A robot's wrist gearbox is open on one side for shimming its gears. This part closes it and supports the outer end of the gear shaft. Heights count outward from the housing's face; the shaft's axis is the centre.

- Housing: bore 120 H7, six M4 threads on a 128 mm circle. The recess around the face is 138 mm across.
- A ring gear of 108 mm diameter turns inside, its back 1 mm below the face.
- On its hollow stub sits a ball bearing, 40 x 62 x 12, from 0 to 12 mm. It carries up to 2.5 kN radially, and its outer ring must be free to move axially.
- Oil bath: with the forearm level, fill to about 19 mm above the axis, and drain from the bottom.
- It has to come off without being pried.
- 1,500 a year.

Nearly every feature is round about one axis, so I turn the lid from 6061-T6, with spigot, recess and bearing seat in one clamping so that they run true, then drill and tap it on the mill.

The spigot is 119.98 mm across and 5 mm long, and centres the bearing on the housing; an O-ring in it seals the oil. Inside, a 111 mm recess clears the ring gear by 1.5 mm at the rim and at its back. The bearing's seat is 62.02 mm and runs 1 mm deeper than the bearing, so the outer ring can slide. Load is no problem: 2,500/(62 x 11) = 3.7 MPa. A boss 18 mm high covers the seat with at least 5 mm of wall and a 4 mm end.

The flange is 136 mm across and 5 mm thick, and rises to 8 mm where two M10 x 1 oil ports need thread. They lie at 47 mm radius, one at the bottom and one 30° above level, 23.5 mm over the axis. The oil stands at the upper one's lower lip: 23.5 - 4.5 = 19 mm. Two M4 threads in the flange take lid screws to push it off.

CAD program (CadQuery, mm):

```python
"""Wrist lid."""

import math
import cadquery as cq

CLEAR = {3: 3.4, 4: 4.5, 5: 5.5, 6: 6.6, 8: 9, 10: 11, 12: 13.5, 16: 18}  # ISO 273 medium, but for 16, which has 17.5 there
LEAD_IN = 0.5
PILOT = 0.02


def polar(radius, angle, centre=(0, 0)):
    return centre[0] + radius * math.cos(math.radians(angle)), centre[1] + radius * math.sin(math.radians(angle))


def circle(d, count, first=0):
    return [polar(d / 2, first + 360 * k / count) for k in range(count)]


GROOVE_W = 2.8
GROOVE_D = 1.6
LID_BEARING = (40, 62, 12)  # 6908, on the stub of the ring gear (the J6 ring)
J5_BEARING = (55, 120, 15)
FLOAT = 1  # room behind the outer ring of a floating bearing, which slides in its seat (G6)
HYPOID_RIM = (40, 54)
HOUSING_R = 68
LID_HOLES = circle(128, 6)
LID_T = 5
LID_PORTS = [polar(47, angle) for angle in (30, 270)]  # oil level and drain; with the forearm level, a third of the bath stays air for the warm oil to expand into
SPIGOT_L, SPIGOT_RING = 5, 2.3  # the spigot's length; from its shoulder to the O-ring's middle


def turned(profile):
    """Revolves corners (diameter, level) about the Z axis."""
    return cq.Workplane("XZ").polyline([(d / 2, z) for d, z in profile]).close().revolve(360, (0, 0, 0), (0, 1, 0))


def ring_groove(seat, z):
    """The groove in a spigot whose O-ring seals in that seat."""
    inner, outer = seat - 2 * GROOVE_D, seat + 1
    low, high = z - GROOVE_W / 2, z + GROOVE_W / 2
    return turned([(inner, low), (outer, low), (outer, high), (inner, high)])


LID_GROOVE = (J5_BEARING[1], -SPIGOT_RING)
LID_SEAT, LID_BOSS = LID_BEARING[2] + FLOAT, (72, 18)
LID = [
    (0, -SPIGOT_L),
    (J5_BEARING[1] - PILOT - 1, -SPIGOT_L),
    (J5_BEARING[1] - PILOT, LEAD_IN - SPIGOT_L),
    (J5_BEARING[1] - PILOT, 0),
    (2 * HOUSING_R, 0),
    (2 * HOUSING_R, LID_T - 0.5),
    (2 * HOUSING_R - 1, LID_T),
    (116, LID_T),
    (110, LID_T + 3),
    (LID_BOSS[0] + 4, LID_T + 3),
    (LID_BOSS[0], LID_BOSS[1] - 2),
    (LID_BOSS[0] - 4, LID_BOSS[1]),
    (0, LID_BOSS[1]),
]

ROOM_D = 2 * HYPOID_RIM[1] + 3
SEAT_D = LID_BEARING[1] + PILOT
LID_BORE = [
    (0, -SPIGOT_L),
    # room for the J6 ring
    (ROOM_D, -SPIGOT_L),
    (ROOM_D, 0.5),
    # bearing seat
    (SEAT_D + 2 * LEAD_IN, 0.5),
    (SEAT_D, 0.5 + LEAD_IN),
    (SEAT_D, LID_SEAT),
    # inner ring relief
    (54, LID_SEAT),
    (54, LID_SEAT + 1),
    (0, LID_SEAT + 1),
]

lid = turned(LID).cut(ring_groove(*LID_GROOVE)).cut(turned(LID_BORE))

# screw holes and jacking threads
flange = cq.Workplane("XY", origin=(0, 0, LID_T))
lid = lid.copyWorkplane(flange).pushPoints(LID_HOLES).hole(CLEAR[4], LID_T)
lid = lid.copyWorkplane(flange).pushPoints(circle(128, 2, 90)).hole(4, LID_T)

# oil ports
top = cq.Workplane("XY", origin=(0, 0, LID_T + 3))
lid = lid.copyWorkplane(top).pushPoints(LID_PORTS).hole(10, LID_T + 2.5)

result = lid
```
